All electronics of an underwater vehicle ride on one carrier that slides out of its dry hull, 180 mm in bore, together with the stern cap. Measure from the hull's axis and the cap's flat inner face, which is 164 mm across. At that face a converter with a 110 × 76 mm base, centred 7 mm above the axis, must shed about 50 W into the water-cooled cap; the cap's four M4 threads lie 49 mm either side, 25 mm below and 39 mm above the axis. A bulkhead 411 mm further forward takes two M4 screws, 20 mm either side of the axis. Between them go two boards, 120 × 100 and 120 × 60 mm, seven small units with two M3 threads each, three cable bundles and an earth lug, about 1 kg in all. One per vehicle, 12 a year.

One folded sheet can be floor, front lip and heat path at once. It is 3 mm 5052, which bends without cracking at the 4 mm inner radius used here, and all holes are laser-cut in the flat.

The tall rear wall is clamped between converter and cap. Through 3 mm of aluminium (138 W/m K) and 0.0084 m², 50 W cost only 0.13 K. The floor's top lies 35 mm below the axis, so the bend ends 31 mm below it, just where the converter's base begins. The sheet stays bare, for the heat and for the earth lug.

A width of 130 mm carries the 120 mm boards. The rear wall's rounded corners lie 77 mm from the axis, inside the cap's 82.

With 1 kg and its own 0.4 kg spread over 411 mm the floor sags about 0.6 mm, taken as freely supported, so it needs no side flanges. Eight holes take pressed standoffs, and three 16 mm windows take grommets for the cables.

The part in FreeCAD (millimetres):

```python
"""Tray.

The origin lies on the hull's axis, 244 mm forward of the cap's flat inner face; X points aft, Y to starboard and Z up.
The spots on the floor are listed from there as x to port and y aft.
"""

import FreeCAD as App
import Part
from FreeCAD import Vector

HULL_REAR = 240
STERN_LENGTH = 16
STERN_WALL = 12
NECK_PORT_D = 16
TRAY_W = 130
TRAY_T = 3
TRAY_DROP = 35
TRAY_LIP = 12
TRAY_BACK = 46
TRAY_FRONT = -167
TRAY_SCREW_X = 20
TRAY_RADIUS = 4  # inside the bends
TRAY_CORNER = 6
CONTROL_BOARD = (120, 100)
CONTROL_Y = -80
POWER_BOARD = (120, 60)
POWER_Y = 54
BOARD_INSET = 5
MAIN_CONVERTER = (110, 76, 28)
CONVERTER_RISE = 7
CONVERTER_INSET = 6
AUX_CONVERTER = (44, 62, 18)
AUX_CONVERTER_Y = 176
INLET_FUSE, INLET_FUSE_Y = (16, 56, 16), 115
MODEM, MODEM_Y, DRIVER, DRIVER_X, DRIVER_Y = (80, 36, 18), 2, (34, 56, 14), 44, (119, 179)
STERN_FLOOR_Y = HULL_REAR + STERN_LENGTH - STERN_WALL
X = Vector(1, 0, 0)
Z = Vector(0, 0, 1)
SIDES = (1, -1)  # port, starboard


def hole(start, along, d, depth):
    """A drilled hole, as a cutter that begins 1 mm above the surface."""
    return Part.makeCylinder(d / 2, depth + 1, Vector(*start) - along, along)


CONVERTER_SPOTS = [(x * (MAIN_CONVERTER[0] / 2 - CONVERTER_INSET), CONVERTER_RISE + y * (MAIN_CONVERTER[1] / 2 - CONVERTER_INSET)) for x in SIDES for y in SIDES]


def board_spots(size):
    return [(x * (size[0] / 2 - BOARD_INSET), y * (size[1] / 2 - BOARD_INSET)) for x in SIDES for y in SIDES]


def module_spots(size):
    return [(way * (size[0] / 2 - 6), way * (size[1] / 2 - 6)) for way in SIDES]


STANDOFF_SPOTS = [(x, y + middle) for size, middle in ((CONTROL_BOARD, CONTROL_Y), (POWER_BOARD, POWER_Y)) for x, y in board_spots(size)]
MODULES = [("Tether modem", MODEM, 0, MODEM_Y), ("Auxiliary converter", AUX_CONVERTER, 0, AUX_CONVERTER_Y), ("Inlet fuse", INLET_FUSE, 0, INLET_FUSE_Y),
           *[("Thruster driver", DRIVER, side * DRIVER_X, y) for side in SIDES for y in DRIVER_Y]]  # name, size, x, y
TRAY_WINDOWS = {"keel": (36, -143), "camera": (0, -143), "inlet": (-17.5, 96)}  # each has a grommet
EARTH_SPOT = (-8, -23)

# Folded sheet, lying TRAY_W wide along Y
TRAY_BOTTOM = -TRAY_DROP - TRAY_T
corners = [(TRAY_FRONT, TRAY_LIP), (TRAY_FRONT, TRAY_BOTTOM), (STERN_FLOOR_Y, TRAY_BOTTOM), (STERN_FLOOR_Y, TRAY_BACK),
           (STERN_FLOOR_Y - TRAY_T, TRAY_BACK), (STERN_FLOOR_Y - TRAY_T, -TRAY_DROP),
           (TRAY_FRONT + TRAY_T, -TRAY_DROP), (TRAY_FRONT + TRAY_T, TRAY_LIP)]
points = [Vector(x, -TRAY_W / 2, z) for x, z in corners]
tray = Part.Face(Part.makePolygon(points + points[:1])).extrude(Vector(0, TRAY_W, 0))

# Bends
for z, radius in ((-TRAY_DROP, TRAY_RADIUS), (TRAY_BOTTOM, TRAY_RADIUS + TRAY_T)):
    bends = [e for e in tray.Edges if abs(e.Length - TRAY_W) < 1e-3 and abs(e.CenterOfMass.z - z) < 1e-3
             and min(abs(e.CenterOfMass.x - p.x) for p in points) < 1e-3]
    # The bends' own tangent edges lie further in than the sheet's thickness
    tray = tray.makeFillet(radius, bends)

# Corners at the tips of both flanges
tips = [e for e in tray.Edges if abs(e.Length - TRAY_T) < 1e-3 and e.CenterOfMass.z > TRAY_LIP - 1e-3]
tray = tray.makeFillet(TRAY_CORNER, tips)

holes = [hole((y, -x, -TRAY_DROP), -Z, 4.2, TRAY_T + 1) for x, y in STANDOFF_SPOTS]
holes += [hole((y + b, -x - a, -TRAY_DROP), -Z, 3.4, TRAY_T + 1) for _, size, x, y in MODULES for a, b in module_spots(size)]
holes += [hole((EARTH_SPOT[1], -EARTH_SPOT[0], -TRAY_DROP), -Z, 4.5, TRAY_T + 1)]
holes += [hole((y, -x, -TRAY_DROP), -Z, NECK_PORT_D, TRAY_T + 1) for x, y in TRAY_WINDOWS.values()]
holes += [hole((TRAY_FRONT, x * TRAY_SCREW_X, 0), X, 4.5, TRAY_T + 1) for x in SIDES]
holes += [hole((STERN_FLOOR_Y, x, z), -X, 4.5, TRAY_T + 1) for x, z in CONVERTER_SPOTS]

result = tray.cut(holes)
Part.show(result)
```
